The front of a pool robot's shell has a window for the water outlet. Your part fills it and carries the outlet's flap. Datum: floor under the robot's middle, y negative to the front, in mm.

The shell's wall is 3 thick and leans from y -170 at z 67.5 to y -145 at z 149. The window's seat is 175 wide at z 140.5 and 130 wide at z 69, rebated 1.2; the opening is 3.5 smaller all round except at the top. A separate trim goes on from outside with four hooks, at x ±78.2, z 123 and x ±32, z 73.6; each is 4 wide and 1.4 thick with a 0.7 barb. Trim and panel must clamp the wall between them.

The flap is 3 thick, hinges at y -154.2, z 124 on 3 mm pins reaching x ±26, and opens 70 degrees outward. A sleeve fixed behind, at y -131.5, leads the duct in; it also reaches forward inside the outlet to y -152.5, with a rib at each side that keeps the flap's pins in place. The jet passes 8 m³/h. Sun and chlorine; 100,000 a year.

Sun and chlorine lead me to ASA, injection moulded along the outlet's axis, so that nozzle, hinge channels and hook slots all draw one way.

The panel goes in from inside. A 2 mm flange lies behind the shell's wall and laps the opening's edge by 5 mm at the sides and 3.5 mm at the foot, and four slots take the trim's hooks, so the wall is held there without screws. At the top there is no flange: a strip of the panel fills the opening.

As drawn, the wall is not yet clamped. In the rebate it is 3 - 1.2 = 1.8 mm thick, but the flange starts 3.2 mm deep, which leaves 3.2 - 1.2 = 2 mm between trim and flange, and the hooks have 0.05 mm of play besides. Pointed ribs 0.4 mm high must be added on the flange's front, beside the hooks: wall and ribs then need 2.2 mm where the hooks allow 2.05, so the ribs are crushed by about 0.15 mm and take up the play.

The face is a dish 9 mm deep with a 2 mm floor. A nozzle 26 mm long passes through it, with a wall of 2 to 2.6 mm behind the floor and 3.5 to 3.9 mm in front; that thicker frame cools last, and sink may show on it. The flap's pins lie in 3.4 mm channels that are open to the rear: the flap slides in from behind, and the sleeve then shuts it in. Where the channels would cut through the nozzle's side, a rib outside walls them in, so no jet escapes there. Radii of 1 mm round the dish's floor and at the nozzle's root ease those corners.

The part in build123d (millimetres):

```python
"""Front panel."""

import math
from functools import cache
from build123d import *

WALL = 3
THIN = 2
DRAFT = 1
SLOPE, PIN_SLOPE = math.tan(math.radians(DRAFT)), math.tan(math.radians(0.6))
RING_ANGLES = (0, 10, 20, 29, 36, 42, 48, 54, 61, 70, 80, 90, 100, 110, 119, 126, 132, 138, 144, 151, 160, 170, 180)
FOOT_Z, FOOT = 67.5, (143, 170, 0.3, 167, 0.53)
SHOULDER_Z, SHOULDER = 149, (113, 145, 0.21, 132, 0.36)
PANEL = {"front": ((87.5, 140.5, 7), (65, 69, 17)), "rear": ((67, 141, 7), (59, 69, 17))}
DISH = {"front": ((81.5, 137.5, 6), (55.5, 80, 12)), "rear": ((61.5, 138.5, 6), (50, 80, 11))}
DISH_Y, DISH_DEPTH, DISH_SLOPE = -160, 9, 0.18
SET_BACK = {"front": 0, "rear": 6}
PANEL_TRIM_TOP_Z, PANEL_REBATE, PANEL_LAP = 129, 1.2, 3.5
FLANGE_DROP = 0.8  # a panel's flange ends under its top strip, so that the mould shuts off at a lean between them
PANEL_HOOKS = {"front": ((78.2, 123), (32, 73.6)), "rear": ((61, 123), (30, 73.6))}  # each trim snaps into its panel with four hooks
TRIM_HOOK_W, TRIM_HOOK_T, TRIM_BARB = 4, 1.4, 0.7
NOZZLE, NOZZLE_Y, NOZZLE_L, NOZZLE_RIM, NOZZLE_BLEND = ((24.5, 132.5, 8), (43.5, 85.5, 8)), -157.5, 26, 3.5, 2.5
FLAP_Y = -154.2
FLAP_Z = 124
FLAP_PIN_D = 3
FLAP_PIN_X = 26


def trapezoid(rows):
    (top_x, top_z, top_r), (low_x, low_z, low_r) = rows
    return [(-low_x, low_z, low_r), (low_x, low_z, low_r), (top_x, top_z, top_r), (-top_x, top_z, top_r)]


def rectangle(width, length, radius=0, x=0, y=0):
    return [(x + u * width / 2, y + v * length / 2, radius) for u, v in ((-1, -1), (1, -1), (1, 1), (-1, 1))]


def outline(corners, grow=0.0):
    """The wire round corners (x, y and perhaps a radius), which run anticlockwise, moved outward by grow."""
    points, ends, edges = [Vector(*c[:2]) for c in corners], [], []
    for k, p in enumerate(points):
        a, b = (p - points[k - 1]).normalized(), (points[(k + 1) % len(points)] - p).normalized()
        p = p + Vector(a.Y + b.Y, -a.X - b.X) * (grow / (1 + a.dot(b)))
        if len(corners[k]) < 3 or not corners[k][2]:
            ends.append((p, p))
            continue
        radius, half = max(corners[k][2] + math.copysign(1, a.cross(b).Z) * grow, 0.5), math.acos(a.dot(b)) / 2
        ends.append((p - a * (radius * math.tan(half)), p + b * (radius * math.tan(half))))
        edges.append(Edge.make_three_point_arc(ends[-1][0], p + (b - a).normalized() * (radius / math.cos(half) - radius), ends[-1][1]))
    return Wire([Edge.make_line(ends[k - 1][1], ends[k][0]) for k in range(len(ends))] + edges)


def prism(corners, root, tip, grow=0.0, slope=SLOPE, plane=Plane.XY):
    """A drafted block over an outline, from root to tip along the plane's normal; it narrows toward the tip."""
    return Solid.make_loft([plane.offset(root) * outline(corners, grow), plane.offset(tip) * outline(corners, grow - slope * abs(tip - root))], ruled=True)


def along_y(corners, root, tip, grow=0.0, slope=SLOPE):
    return prism(corners, -root, -tip, grow, slope, Plane.XZ)


def block(x, y, z):
    return Solid.make_box(x[1] - x[0], y[1] - y[0], z[1] - z[0], Plane((x[0], y[0], z[0])))


def either_side(*spots):
    return [Vector(side * x, y, z) for x, y, z in spots for side in (1, -1)]


def nearest(shape, spots):
    """The edges of a shape that pass nearest these spots."""
    def edge_at(spot):
        around = [edge for edge in shape.edges() if (edge @ 0.5 - Vector(spot)).length < edge.length + 2 * WALL]
        return min(around, key=lambda edge: edge.distance_to(spot))

    return list(dict.fromkeys(edge_at(spot) for spot in spots))


def blend(piece, radius, spots):
    fillet(nearest(piece, spots), radius)


def between(table, at):
    a, b = next((a, b) for a, b in zip(table, table[1:]) if at <= b[0])
    return [u + (v - u) * (at - a[0]) / (b[0] - a[0]) for u, v in zip(a[1:], b[1:])]


def plan(shape, z, angle, inset=0.0):
    """The point of an outline in plan at an angle from the nose, on the +x side."""
    s, c = math.sin(math.radians(angle)), math.cos(math.radians(angle))
    length, roundness = shape[1:3] if c > 0 else shape[3:5]
    r = roundness + (1 - roundness) * (s ** 8 + c ** 8) ** -0.125
    point = Vector(shape[0] * r * s, -length * r * c, z)
    return point - outward(shape, angle) * inset if inset else point


def outward(shape, angle):
    along = plan(shape, 0, angle + 0.1) - plan(shape, 0, angle - 0.1)
    return Vector(along.Y, -along.X, 0).normalized()


def ring(points):
    """A closed curve through one point at each of the ring angles, and its mirror image."""
    first, last = (points[1] - points[0]).length / RING_ANGLES[1], (points[-1] - points[-2]).length / RING_ANGLES[1]
    return Wire([Edge.make_spline([Vector(side * p.X, p.Y, p.Z) for p in points], [Vector(side * first, 0, 0), Vector(-side * last, 0, 0)], parameters=list(RING_ANGLES), scale=False) for side in (1, -1)])


def hull(profile, smooth=(0, 0), closed=False):
    """The solid that profile(angle) sweeps round the plan: creased at each of its points, but smooth between the two that smooth names."""
    rings = [ring(points) for points in zip(*(profile(angle) for angle in RING_ANGLES))]
    faces = [] if closed else [Face(rings[0]), Face(rings[-1])]
    rings, k = rings + rings[:closed], 0
    while k < len(rings) - 1:
        end = max(smooth[1] * (k == smooth[0]), k + 1)
        faces += Shell.make_loft(rings[k:end + 1], ruled=end == k + 1).faces()
        k = end
    return Solid(Shell(faces)).fix()


def wall_point(angle, z, out=0.0):
    foot, shoulder = plan(FOOT, FOOT_Z, angle), plan(SHOULDER, SHOULDER_Z, angle)
    return foot + (shoulder - foot) * ((z - FOOT_Z) / (SHOULDER_Z - FOOT_Z)) + outward(FOOT, angle) * out


def wall_line(angle, inset):
    low, high = wall_point(angle, 45), wall_point(angle, 165)
    return [p - outward(FOOT, angle) * (inset * math.hypot(1, (high - low).dot(outward(FOOT, angle)) / (high.Z - low.Z))) for p in (low, high)]


@cache
def end_wall(end, inset):
    """All that lies behind the sloping wall at that end, less inset, turned to face -y."""
    wall = hull(lambda angle: wall_line(angle, inset))
    return wall.rotate(Axis.Z, 180 * (end == "rear"))


def wall_y(end, x, z):
    """Where the wall at that end lies, turned to face -y."""
    points = [wall_point(angle if end == "front" else 180 - angle, z) for angle in range(61)]
    return -abs(between([(abs(p.X), p.Y) for p in points], abs(x))[0])


def panel_hooks(end):
    """Where the barbs of a trim's hooks bear on its panel."""
    return [Vector(side * x, round(wall_y(end, x, z)) + 10, z) for x, z in PANEL_HOOKS[end] for side in (1, -1)]


def hook_way(p, grow, beyond=0.0):
    """The way for a hook to the point where its barb bears, with room above for it to spring."""
    return along_y(rectangle(TRIM_HOOK_W + 0.4, TRIM_HOOK_T + TRIM_BARB + 0.2, 0, p.X, p.Z + TRIM_BARB / 2 + 0.05), p.Y - 14, p.Y + beyond, grow + 14 * SLOPE)


def panel_tube(end, grow):
    return along_y(trapezoid(PANEL[end]), -220, -112, grow, 0)


def dish(end, grow):
    y = DISH_Y + SET_BACK[end]
    return along_y(trapezoid(DISH[end]), y - 15, y + 42, grow + 15 * DISH_SLOPE, DISH_SLOPE)


def nozzle(end, grow, front=0.0, back=NOZZLE_L, slope=-0.7 * SLOPE):
    y = NOZZLE_Y + SET_BACK[end]
    return along_y(trapezoid(NOZZLE), y + front, y + back, grow - slope * front, slope)


def pin_channel(y0, y1, grow=0.0):
    return along_y(rectangle(2 * FLAP_PIN_X + 0.6, FLAP_PIN_D + 0.4, 0, 0, FLAP_Z), y0, y1, grow + PIN_SLOPE * (y0 - FLAP_Y), -PIN_SLOPE)


def dish_floor(end):
    """All that lies behind the floor of the dish, with the nozzle's frame blended into it."""
    with BuildPart(mode=Mode.PRIVATE) as floor:
        add(panel_tube(end, 5) & end_wall(end, DISH_DEPTH))
        add(nozzle(end, 0, slope=-2 * SLOPE))
        fillet(floor.edges(Select.NEW), NOZZLE_BLEND)
    return floor.part


def dish_sides(end, grow, depth):
    """Half way up the dish's two sides, grown by so much and so far behind the wall."""
    x, z = ((top + low) / 2 for top, low in list(zip(*DISH[end]))[:2])
    y = wall_y(end, x, z) + depth
    return either_side((x + grow - DISH_SLOPE * (y - DISH_Y - SET_BACK[end]), y, z))


end = "front"

above, beside, lower = (block((-100, 100), (-230, -100), heights) for heights in ((PANEL_TRIM_TOP_Z, 150), (FOOT_Z + 1.5, PANEL_TRIM_TOP_Z), (FOOT_Z + 1.5, PANEL_TRIM_TOP_Z - FLANGE_DROP)))
with BuildPart() as panel:
    add(dish(end, THIN) & end_wall(end, THIN - 0.2))
    add((panel_tube(end, 1.5) & lower & end_wall(end, WALL + 0.2)) - end_wall(end, WALL + 0.2 + THIN))  # flange behind the shell's wall
    add((panel_tube(end, -PANEL_LAP - 0.3) & beside & end_wall(end, PANEL_REBATE + 0.1)) - end_wall(end, WALL + 1.6))  # seat for the trim
    add((panel_tube(end, 0) & above & end_wall(end, -0.3)) - end_wall(end, THIN))  # top strip
    add(end_wall(end, DISH_DEPTH + THIN), mode=Mode.SUBTRACT)
    blend(panel, THIN / 2, dish_sides(end, THIN, WALL + THIN + 0.5))  # a radius behind the flange
    add([hook_way(p, 1.6) & end_wall(end, WALL + 1) for p in panel_hooks(end)])
    add(dish(end, 0) - end_wall(end, DISH_DEPTH + 1), mode=Mode.SUBTRACT)
    add((dish_floor(end) & dish(end, 1)) - end_wall(end, DISH_DEPTH + 1.5))
    ribs = along_y(rectangle(2 * FLAP_PIN_X + 0.6, FLAP_PIN_D + 0.4, 0.5, 0, FLAP_Z), NOZZLE_Y, NOZZLE_Y + NOZZLE_L, THIN + 0.2, 0.7 * SLOPE)  # they wall in the pins' channels
    add(nozzle(end, -0.9, slope=0.7 * SLOPE).fuse(ribs.translate((0, SET_BACK[end], 0))) & end_wall(end, DISH_DEPTH + 0.5))
    add([nozzle(end, -NOZZLE_RIM, -1, NOZZLE_L + 1), pin_channel(FLAP_Y - FLAP_PIN_D / 2 - 0.2, NOZZLE_Y + NOZZLE_L + 1).translate((0, SET_BACK[end], 0))], mode=Mode.SUBTRACT)
    add([hook_way(p, 0, 3.5) for p in panel_hooks(end)], mode=Mode.SUBTRACT)
    over_nozzle = block((-NOZZLE[0][0] - 8, NOZZLE[0][0] + 8), (-230, -100), (PANEL_TRIM_TOP_Z - 1.5, 150))
    head = panel.part & over_nozzle  # the floor's radius ends beside this part, whose narrow gap it would fill
    add(over_nozzle, mode=Mode.SUBTRACT)
    blend(panel, THIN / 2, dish_sides(end, 0, DISH_DEPTH + 0.5))  # a radius round the dish's floor
    add(head)
    x, z = ((top + low) / 2 for top, low in list(zip(*NOZZLE))[:2])
    blend(panel, THIN / 2, either_side((x - 1, wall_y(end, x, z) + DISH_DEPTH + THIN + 0.5, z)))  # a radius at the nozzle's root

result = panel.part
```
